- Task: holds a servomotor's encoder, through a spring arm, on the back of the brake.
- Datum: brake's back face z = 0, rearward positive, shaft on the axis, angles from x, anticlockwise seen from the brake's side.
- Brake: 66 across; three M4 screws on radius 29 at 30°, 150° and 270°, heads behind this part; two locating holes 4.06 across, 2 deep, on radius 28 at 75° and 240°.
- Spring arm: lies on the rear face at z 3, fixed by M3 x 4 screws at (±23.5, 0). Its middle, 28.7 square, must hang free. The brake has recesses for the screws' tips.
- Encoder screw heads, 4.7 across, reach 1.3 forward of the arm at (0, ±14).
- Shaft: 11 across, passes through.
- A 3.5 mm harness on radius 35.65 at 116° bends inward here.
- Cover inside: about 75.7 across, with three ribs that reach in to radius 35.4.
- 10,000 a year.

A flat plate between two given faces is a press part: 3 mm DC01, blanked, with two holes tapped M3, then zinc plated. The thickness gives the short screws three millimetres of thread.

It must centre the encoder on the brake without extra dowels. Two pegs, 4 mm across and 1.5 high, are half-sheared out of the plate itself and enter the 4.06 mm holes.

A 35 mm square window with R5 corners lets the arm's 28.7 mm middle flex and clears the encoder's screw heads and the shaft. That still leaves 4.5 mm of metal inside each M3 hole.

The outside is 68 mm, which clears the cover's ribs by 1.4 mm. At 116° a round bite of 7 mm radius reaches in to 30 mm from the axis, so the harness can turn toward the encoder without rubbing on the rim.

The part in build123d (millimetres):

```python
"""Encoder carrier. Here z runs forward, against the brief's: the spring arm's face is z = 0, the brake's is z = 3, and the pegs end at 4.5."""

import math
from build123d import *

BRAKE_D = 66
BRAKE_SCREW_R, BRAKE_SCREW_ANGLE, BRAKE_HOLE = 29, 30, 4.3
CARRIER_T = 3
CARRIER_D = 68
CARRIER_WINDOW = 35
CARRIER_WINDOW_R = 5
CARRIER_PEG_R, CARRIER_PEG_ANGLES, CARRIER_PEG_D, CARRIER_PEG_H = 28, (75, 240), 4, 1.5  # half-shears, which centre and clock it on the brake
ARM_SCREW_R = 23.5
SOCKET_ANGLE = 116
UP = (Align.CENTER, Align.CENTER, Align.MIN)


def polar(radius, degrees):
    return radius * math.cos(math.radians(degrees)), radius * math.sin(math.radians(degrees))


BRAKE_SCREWS = [polar(BRAKE_SCREW_R, BRAKE_SCREW_ANGLE + 120 * k) for k in range(3)]
CARRIER_PEGS = [polar(CARRIER_PEG_R, angle) for angle in CARRIER_PEG_ANGLES]
ARM_SCREWS = [(ARM_SCREW_R, 0), (-ARM_SCREW_R, 0)]

with BuildPart() as carrier:
    with BuildSketch():
        Circle(CARRIER_D / 2)
        RectangleRounded(CARRIER_WINDOW, CARRIER_WINDOW, CARRIER_WINDOW_R, mode=Mode.SUBTRACT)
        with Locations(polar(BRAKE_D / 2 + 4, SOCKET_ANGLE)):
            Circle(7, mode=Mode.SUBTRACT)  # the harness bends in here
        with Locations(*BRAKE_SCREWS):
            Circle(BRAKE_HOLE / 2, mode=Mode.SUBTRACT)
        with Locations(*ARM_SCREWS):
            Circle(3 / 2, mode=Mode.SUBTRACT)
    extrude(amount=CARRIER_T)
    with Locations(*[(x, y, CARRIER_T) for x, y in CARRIER_PEGS]):
        Cylinder(CARRIER_PEG_D / 2, CARRIER_PEG_H, align=UP)
    with Locations(*CARRIER_PEGS):
        Cylinder(CARRIER_PEG_D / 2, CARRIER_PEG_H, align=UP, mode=Mode.SUBTRACT)

result = carrier.part
```
